Between a quadcopter's battery and its flat tray something must stop the pack from sliding when the craft hits a wall. The tray is 92 x 36 mm; washers 7 mm across and 0.5 mm high stand on it at the corners of an 86 x 41 mm rectangle about its centre. The pack measures 106 x 34 x 22 mm and weighs 170 g, and two straps press it down. A collision pushes it with about 26 N in any direction. Packs are changed many times a day, so whatever is fitted must stay on the tray. Yearly need: 2,000.

Friction under the straps has to hold the pack, which points to rubber. Self-adhesive sheet stays on the tray when packs are changed, and a steel-rule die cuts it in one stroke.

The pad is 76 x 30 mm. That lies inside the tray's outline on all sides and keeps clear of the washers, whose inner edges are 39.5 mm from the centre lengthwise and 17 mm across. Corners of R2 are less likely to be lifted by a pack that slides in.

A thickness of 2.5 mm raises the pack 2 mm above the washers, so it rests on rubber only. Pressed straight down, 26 N over 76 x 30 mm is 0.011 MPa, so the pad hardly compresses and the straps keep their tension.

The model, in CadQuery:

```python
"""Grip pad."""

import cadquery as cq

GRIP_PAD = (76, 30, 2.5)
GRIP_CORNER = 2

result = (
    cq.Workplane("XY")
    .box(*GRIP_PAD, centered=(True, True, False))
    .edges("|Z")
    .fillet(GRIP_CORNER)
)
```
